Under a spraying drone, two skids run fore and aft, with two legs standing on each. This piece joins one leg to its skid.

- Datum: where the two axes cross, at right angles. z runs up the leg, y along the skid.
- Skid: 20 mm tube, passing right through, with a 3.4 mm cross hole along x at z = 0.
- Leg: 20 mm tube with a 1 mm wall, its end at z = 13, with a 3.4 mm cross hole along x at z = 32.
- The leg leans 20 degrees from the vertical.
- Load: 277 N upward in a hard landing.
- Wet ground, stones, pesticide.
- 1,200 a year.

Two crossing sockets with the same walls everywhere suit a moulding. Nylon with 30% glass takes the knocks of landing and doesn't rust.

Both bores are 20.3 mm, leaving play for a moulded fit, and have lead-ins. Round them the walls are about 3 mm. The skid's bore is 44 mm long and the leg's socket reaches 45 mm up, which holds the tubes square to each other.

The leg's end stands on a ledge. Along the leg the landing load is 277 × cos 20° = 260 N, over the tube's 60 mm² of end face, or 4.4 MPa, so the bolts needn't carry it. A 17.5 mm opening through the ledge joins the two hollows and avoids a thick lump there.

Three slides form the hollows, one from each open end. Flat pads stand out on both sides for each bolt's head and nut, and their holes are drilled in a jig.

CAD program (build123d, mm):

```python
"""Skid tee."""

from build123d import *

CLEAR = {3: 3.4, 4: 4.5, 5: 5.5}  # clearance holes
MOULDED_SLIP = 0.3
LEAD_IN = 0.5  # chamfer where one piece enters another
LEG_D = 20
FITTING_D, FITTING_PAD, PAD_D = 26, 14, 9
TEE_L, TEE_FLOOR, TEE_CORE, TEE_H, TEE_BOLT = 44, 13, 17.5, 45, 32
UP, DOWN = (0, 0, 1), (0, 0, -1)


def seat(at, up=UP):
    """A place whose z points along up."""
    return Plane(origin=at, z_dir=up).location


def rod(at, along, d, length, d_end=None):
    plane = Plane(origin=at, z_dir=along)
    return Solid.make_cone(d / 2, d_end / 2, length, plane) if d_end else Solid.make_cylinder(d / 2, length, plane)


def hole(at, along, d, depth):
    return dict(at=tuple(at), along=tuple(along), d=d, depth=depth)


def drilled(holes):
    cuts = []
    for h in holes:
        at, along = Vector(h["at"]), Vector(h["along"]).normalized()
        if h.get("blind"):
            r, big = h["d"] / 2, h["tap"] / 2
            shape = [(0, 0), (big, 0), (big, h["tap_depth"]), (r, h["tap_depth"]), (r, h["depth"]), (0, h["depth"] + 0.6 * r)]
            cuts.append(seat(at, along) * Solid.revolve(Face(Wire.make_polygon([(x, 0, z) for x, z in shape])), 360, Axis.Z))
        else:
            cuts.append(rod(at, along, h.get("tap", h["d"]), h["depth"]))
    return cuts


def funnel(mouth, along, d, lead=LEAD_IN):
    """The lead-in at the mouth of a bore."""
    return rod(mouth, along, d + 2 * lead, lead, d)


TEE_BORE = LEG_D + MOULDED_SLIP


def bolt_pads(places, along):
    """A drafted pad for the bolt's head and for its nut."""
    return [rod(at, Vector(along) * side, PAD_D + 1, FITTING_PAD, PAD_D) for at in places for side in (1, -1)]


TEE_BOLTS = [(0, 0, 0), (0, 0, TEE_BOLT)]
TEE_HOLES = [hole(Vector(at) - Vector(FITTING_PAD, 0, 0), (1, 0, 0), CLEAR[3], 2 * FITTING_PAD) for at in TEE_BOLTS]


def skid_tee_form():
    with BuildPart() as form:
        add(rod((0, -TEE_L / 2, 0), (0, 1, 0), FITTING_D + 0.6, TEE_L))
        add(rod((0, 0, 0), UP, FITTING_D, TEE_H))
        add(bolt_pads(TEE_BOLTS, (1, 0, 0)))
    return form.part


def skid_tee_cores():
    """The skid's bore from each end, and the leg's socket."""
    halves = [rod((0, 0, 0), (0, side, 0), TEE_BORE, TEE_L / 2) + funnel((0, side * TEE_L / 2, 0), (0, -side, 0), TEE_BORE) for side in (1, -1)]
    throat = rod((0, 0, 0), UP, TEE_CORE, TEE_FLOOR) - rod((0, -TEE_L, 0), (0, 1, 0), TEE_BORE, 2 * TEE_L)
    return [*halves, rod((0, 0, TEE_FLOOR), UP, TEE_BORE, TEE_H - TEE_FLOOR) + funnel((0, 0, TEE_H), DOWN, TEE_BORE) + throat]


with BuildPart() as tee:
    add(skid_tee_form())
    for core in skid_tee_cores():
        add(core, mode=Mode.SUBTRACT)
    add(drilled(TEE_HOLES), mode=Mode.SUBTRACT)

result = tee.part
```
